Two crossed beams form the arms of a small indoor quadcopter. This part is the inside of one of them, and a 0.6 mm carbon skin (42 GPa) is laminated by hand on it, without a mould.

- Beam length 406 mm; section at most 20 mm square outside.
- Each tip carries 52 g at 185 mm from the middle. The first sideways mode must lie above 120 Hz.
- The other beam, of the same section, drops in from above at the middle, with 0.15 mm of glue each side.
- An aluminium cross, 0.5 mm thick, 110 mm long and 15 mm wide in each arm, is glued on the skins above the joint and another below it. They bridge the notches.
- Upright 8 mm inserts at ±48 mm, same glue gap.
- On each arm, 2 x 8 mm pins. Two upright at x = 177.5 and 192.5, standing 1.3 mm out of the top. Four level, in the right side seen looking outward, at (x, height from mid-beam) = (186.2, 4.2), (187.0, −2.2), (192.6, −6.4), (199.7, 0.5). The first stands out 3.5 mm, the others 2 mm.
- One needed a year.

The skin gives the stiffness, so the core's size sets the frequency. With 1.5 mm outer corner radii, a 16 mm beam has 1,386 mm⁴, which gives 28 N/mm at 185 mm and 116 Hz: just too low. An 18 mm beam has 2,011 mm⁴, which gives 40 N/mm and 140 Hz. The notch cuts away half the skin within 9.15 mm of the middle; even with nothing to bridge it, 35 N/mm and 131 Hz would remain. Less two skins, the core is 16.8 mm square, with 0.9 mm corner radii that the braid can follow.

It only has to hold the skin's shape while the resin sets and keep the thin walls from buckling later. Rigid foam does that at little weight, and is easily sawn, milled and drilled for a single piece.

The notch opens upward to mid-height, so that both beams lie in one plane. It is 18.3 mm wide, for the other beam and two glue lines. The insert holes are 8.3 mm and go right through. The pin holes are 2.05 mm and blind, each as deep as its pin's buried part.

The part in FreeCAD (millimetres):

```python
"""Beam core."""

from math import radians, tan

import FreeCAD as App
import Part
from FreeCAD import Vector

ARMS = (0, 90, 180, 270)  # front, left, rear, right
MOTOR_R = 185
BEAM_L, BEAM_W, BEAM_CORNER = 406, 18, 1.5
BEAM_WALL = 0.6
BEAM_BOTTOM = 89
BEAM_TOP = BEAM_BOTTOM + BEAM_W
BEAM_Z = BEAM_BOTTOM + BEAM_W / 2
GLUE = 0.15  # bond line
NOTCH_W = BEAM_W + 2 * GLUE  # halving joint
CORE_W, CORE_CORNER = BEAM_W - 2 * BEAM_WALL, BEAM_CORNER - BEAM_WALL
POST_R = 48
HARD_POINT_D = 8
HARD_POINT_HOLE = HARD_POINT_D + 2 * GLUE
DOWEL_D = 2
DOWEL_L = 8
DOWEL_HOLE = 2.05
PLATE_DOWELS, PLATE_DOWEL_OUT = [(-7.5, 0), (7.5, 0)], 1.3  # under the motor's flange
HOOP_R = 320
ROD_D = 2
TUBE_OD = 3
HOSE_D = 6
HOOP_Z = HOSE_D / 2
FOOT_R = HOOP_R - ROD_D - 0.1
STRUT_SLOPE = 37
STRUT_TOP_R = 187
STRUT_TOP_Z = HOOP_Z + (FOOT_R - STRUT_TOP_R) * tan(radians(STRUT_SLOPE))
CHEEK_GAP = TUBE_OD + 2 * GLUE
LOWER_CHEEK_W = 8
UPPER_CHEEK_W = 7
UPPER_CHEEK_AT = 7.5
LOWER_CHEEK_PLACE, UPPER_CHEEK_PLACE = (0, -(CHEEK_GAP + LOWER_CHEEK_W) / 2), (UPPER_CHEEK_AT, (CHEEK_GAP + UPPER_CHEEK_W) / 2)
LOWER_CHEEK_DOWELS, UPPER_CHEEK_DOWELS = [(3.5, 1), (10.5, 1)], [(4.5, 0)]  # the three level pins that stand out 2 mm
CHEEK_DOWEL_OUT = 2
STOP_DOWEL_OUT = 3.5  # the level pin at x = 186.2


def pos(x, y, z=0):
    return App.Placement(Vector(x, y, z), App.Rotation())


MOUNT = App.Placement(Vector(STRUT_TOP_R, -BEAM_W / 2, STRUT_TOP_Z),
                      App.Rotation(Vector(0, 1, 0), STRUT_SLOPE) * App.Rotation(Vector(1, 0, 0), 90))
DOWELS = [*(pos(MOTOR_R + x, y, BEAM_TOP + PLATE_DOWEL_OUT - DOWEL_L) for x, y in PLATE_DOWELS),
          *(MOUNT * pos(*LOWER_CHEEK_PLACE) * pos(x, y, CHEEK_DOWEL_OUT - DOWEL_L) for x, y in LOWER_CHEEK_DOWELS),
          *(MOUNT * pos(*UPPER_CHEEK_PLACE) * pos(x, y, CHEEK_DOWEL_OUT - DOWEL_L) for x, y in UPPER_CHEEK_DOWELS),
          MOUNT * pos(-DOWEL_D / 2, 0, STOP_DOWEL_OUT - DOWEL_L)]
BEAM_DOWELS = [App.Placement(Vector(0, 0, 0), App.Rotation(Vector(0, 0, 1), a)) * pos(0, 0, -BEAM_Z) * at
               for a in ARMS[::2] for at in DOWELS]  # from a beam's middle

piece = Part.makeBox(BEAM_L, CORE_W, CORE_W, Vector(-BEAM_L / 2, -CORE_W / 2, -CORE_W / 2))
piece = piece.makeFillet(CORE_CORNER, [e for e in piece.Edges if e.BoundBox.XLength > BEAM_L / 2])
piece = piece.cut(Part.makeBox(NOTCH_W, 2 * BEAM_W, BEAM_W, Vector(-NOTCH_W / 2, -BEAM_W, 0)))
for x in (-POST_R, POST_R):
    piece = piece.cut(Part.makeCylinder(HARD_POINT_HOLE / 2, 2 * BEAM_W, Vector(x, 0, -BEAM_W)))
for at in BEAM_DOWELS:
    piece = piece.cut(Part.makeCylinder(DOWEL_HOLE / 2, DOWEL_L).transformed(at.toMatrix()))

result = piece
Part.show(result)
```
